Six equal tiles, three long and two wide, make the rover's floor, 480 mm across and 840 mm long. Design one tile that serves all six places; we build one set a year.

Take the corner at the rover's centre line as datum. Tiles meet end to end with 4.8 mm pins, 16 mm long, at 44 and 196 mm across. A side rail is pinned to the outer edge at 20 and 260 mm along, with 12 mm pins that go 8 mm into the tile.

Cross frames, 8 mm thick, stand with their middles 4 mm from a tile's end. Pins at 52 and 188 mm locate them, and 3.5 mm screws at 4 and 116 mm hold them. The front frame ends short on the left: there the pins are at 52 and 116 mm, and the screws at 4 and 68 mm. Controllers, a mast, the arm's ledge and a battery tray are pinned on from below, at points of the 8 mm kit grid.

A tile carries up to 20 N between frames 280 mm apart. Its underside is seen, and should look like kit frames.

One tile is 240 by 280 mm. It is flat, so I rout it from ABS sheet. The sheet is 8 mm thick: a 4.8 mm pin then fits in its edge with 1.6 mm of plastic above and below.

The pattern is 28 frames with windows of 40 by 24 mm, and narrow slots between some of them. Rows of 4.8 mm holes along the frames take equipment pins. They also fall at 4, 52, 68, 116 and 188 mm, so the frames' screws and pins need no holes of their own.

Both ends and the outer edge are drilled 8.5 mm deep, for the 8 mm of each pin that lies in the tile. The pattern is symmetrical from end to end, so a tile turned round serves the other side.

Across a row of windows 64 mm of material remains. With 20 N in mid-span the moment is 1.4 N m on 683 mm³, or 2 MPa. Seams 0.4 mm deep on the underside mark the frames.

CAD program (build123d, mm):

```python
"""Belly tile."""

from functools import cache
from build123d import *

U = 8  # hole pitch, and a beam's section
HOLE = 4.8  # pin hole
RIM, RIM_DEPTH = 6.2, 0.8  # counterbore of a pin hole
SEAM = 0.4  # depth of the vee between two beams; the beams are one piece
FRAME_L, FRAME_W = 7 * U, 5 * U  # an open frame
WINDOW_L, WINDOW_W, WINDOW_R = 5 * U, 3 * U, 1.6  # its window
EDGE_DEPTH = 8.5  # of holes in a plate's edge
BODY_W = 480
BODY_L = 840
TILE_W, TILE_L = BODY_W / 2, BODY_L // 3
TILE_FRAMES = (28, 92, 148, 212)  # middles of its frames, from the rover's centre line
FRAME_HOLES = (-24, -8, 8, 24)  # along a frame's long rail
AXES = {"x": Vector(1, 0, 0), "y": Vector(0, 1, 0), "z": Vector(0, 0, 1)}


def across(axis, at):
    return {"x": Plane.YZ.offset(at), "y": Plane.XZ.offset(-at), "z": Plane.XY.offset(at)}[axis]


def spot(axis, at, point):
    return across(axis, at).from_local_coords(tuple(point))


def steps(first, last, pitch=U):
    return [first + k * pitch for k in range(round((last - first) / pitch) + 1)]


def grid(us, vs):
    return [(u, v) for u in us for v in vs]


def around(middles, offsets):
    return [m + o for m in middles for o in offsets]


def prism(axis, start, end, *corners, r=0):
    face = Face(Wire.make_polygon(corners))
    face = face.fillet_2d(r, face.vertices()) if r else face
    return [Solid.extrude(across(axis, start) * face, AXES[axis] * (end - start))]


def windows(axis, start, end, middles, w, h, r=WINDOW_R):
    (one,) = prism(axis, start, end, (-w / 2, -h / 2), (w / 2, -h / 2), (w / 2, h / 2), (-w / 2, h / 2), r=r)
    return [Pos(spot(axis, 0, m)) * one for m in middles]


def holes(axis, start, end, points, rims=1):
    """Pin holes, counterbored at start (rims=1), at both ends (2) or not at all (0)."""
    depth = abs(end - start)
    mouth = [(RIM / 2, 0), (RIM / 2, RIM_DEPTH), (HOLE / 2, RIM_DEPTH)] if rims else [(HOLE / 2, 0)]
    floor = [(HOLE / 2, depth - RIM_DEPTH), (RIM / 2, depth - RIM_DEPTH), (RIM / 2, depth)] if rims == 2 else [(HOLE / 2, depth)]
    one = turned((0, 0), *mouth, *floor, (0, depth))
    return [Plane(spot(axis, start, p), z_dir=AXES[axis] * (end - start)) * one for p in points]


def seams(axis, at, lines):
    """Vee grooves in the face at this place; each line is (u0, v0, u1, v1)."""
    grooves = []
    for u0, v0, u1, v1 in lines:
        a, run = spot(axis, at, (u0, v0)), spot(axis, 0, (u1 - u0, v1 - v0))
        wide, deep = run.normalized().cross(AXES[axis]) * SEAM, AXES[axis] * SEAM
        grooves.append(Solid.extrude(Face(Wire.make_polygon([a + wide, a + deep, a - wide, a - deep])), run))
    return grooves


def level(vs, u0, u1):
    return [(u0, v, u1, v) for v in vs]


def upright(us, v0, v1):
    return [(u, v0, u, v1) for u in us]


def turned(*profile):
    """A solid of revolution about z, through (radius, z) corners."""
    return Solid.revolve(Face(Wire.make_polygon([(r, 0, z) for r, z in profile])), 360, Axis.Z)


def cut(*features):
    add([s for f in features for s in f], mode=Mode.SUBTRACT)


BELLY_XS = around(TILE_FRAMES, FRAME_HOLES)
RAIL_HOLES = (-16, 16)  # a frame's two long rails
TILE_ROWS, TILE_END_HOLES = steps(FRAME_W / 2, TILE_L - FRAME_W / 2, FRAME_W), around(TILE_FRAMES, (-16, 0, 16))
TILE_SEAMS = upright((56, 64, 120, 176, 184), 0, TILE_L) + [line for x in (0, 64, 120, 184) for line in level(steps(FRAME_W, TILE_L - FRAME_W, FRAME_W), x, x + FRAME_L)]


@cache
def make_belly_tile():
    """It lies with its underside up."""
    with BuildPart() as tile:
        Box(TILE_W, TILE_L, U, align=Align.MIN)
        cut(windows("z", 0, U, grid(TILE_FRAMES, TILE_ROWS), WINDOW_L, WINDOW_W), windows("z", 0, U, grid((60, 180), TILE_ROWS), U, WINDOW_W))
        cut(
            holes("z", 0, U, grid(BELLY_XS, around(TILE_ROWS, RAIL_HOLES)), 0),
            holes("y", 0, EDGE_DEPTH, grid(TILE_END_HOLES, [U / 2]), 0) + holes("y", TILE_L, TILE_L - EDGE_DEPTH, grid(TILE_END_HOLES, [U / 2]), 0),
            holes("x", TILE_W, TILE_W - EDGE_DEPTH, grid(TILE_ROWS, [U / 2]), 0),
            seams("z", U, TILE_SEAMS),
        )
    return tile.part


result = make_belly_tile()
```
